An idler gear in a robot's gear case turns on a fixed axle, which is the part wanted here. Datum: the face of a boss in the aluminium case; levels run away from the boss.

1. The boss has a reamed hole, 14.97 mm wide and 11 mm deep, which must hold the axle firmly.
2. The housing that closes the case has its wall 63 mm from the datum, with a 15.06 mm hole at least 10 mm deep. It is put on last and must slide over the axle.
3. The gear's bearing is 25 × 42 × 13 mm and lies against the boss with 0.3 mm of play. Its inner ring is 30.6 mm across.
4. Beyond the bearing the gear has a lip with a 38 mm bore, which turns round the axle.
5. The teeth load the axle with up to 1 kN. Grease all round. 800 a year.

Held at one end only, the axle would lean under the tooth load and tilt the gear, so it is held at both. The front end is ground to 15.011 mm and pressed 0.04 tight into the boss. The rear end has the same size but slides into the housing's 15.06 mm hole, so the housing closes without force.

The bearing seat is 24.98 mm, a sliding fit, and 13.3 mm long, which gives the bearing its play. Behind it the axle keeps the full size of drawn bar, 28.575 mm. That makes the shoulder for the inner ring without touching the outer one, passes the gear's lip with 4.7 mm to spare, and needs no machining over 49 mm.

C45 is enough: 1 kN bends the 15 mm end at about 14 MPa. Both ends are turned in a collet and the seats ground.

The part in OpenSCAD (millimetres):

```openscad
// Idler stud. z runs toward the boss, whose face lies at z = 16; the brief's levels run the other way, from that face.

$fn = 96;

FIT = 0.02;
edge = 0.5;  // chamfer on the square outside corners

D15 = 15.011;
WALL_X = [144, 160];
FAR_CHEEK = [59, 74];
IDLER_Y = 90;
IDLER_COLLAR = 2.7;
ROLL_IDLER_X = 207;
IDLER_BAR = 28.575;
IDLER_SHOULDER = IDLER_Y - FAR_CHEEK[1];
STUD_REAR = WALL_X[1] - 9.5;  // the roll idler's stud is pressed into the gear case, and its rear end rests in the housing's wall

start = STUD_REAR - ROLL_IDLER_X;
bar_start = WALL_X[1] + 0.5 - ROLL_IDLER_X;
end = 27;

r_pin = D15 / 2;
r_bar = IDLER_BAR / 2;
r_seat = (25 - FIT) / 2;

// A turned outline (r, z), running anticlockwise
IDLER_STUD = [
    [0, start],
    [r_pin - edge, start],
    [r_pin, start + edge],
    [r_pin, bar_start],
    [r_bar - edge, bar_start],
    [r_bar, bar_start + edge],
    [r_bar, IDLER_COLLAR - edge],
    [r_bar - edge, IDLER_COLLAR],
    [r_seat, IDLER_COLLAR],
    [r_seat, IDLER_SHOULDER - edge],
    [r_seat - edge, IDLER_SHOULDER],
    [r_pin, IDLER_SHOULDER],
    [r_pin, end - edge],
    [r_pin - edge, end],
    [0, end]
];

rotate_extrude()
    polygon(IDLER_STUD);
```
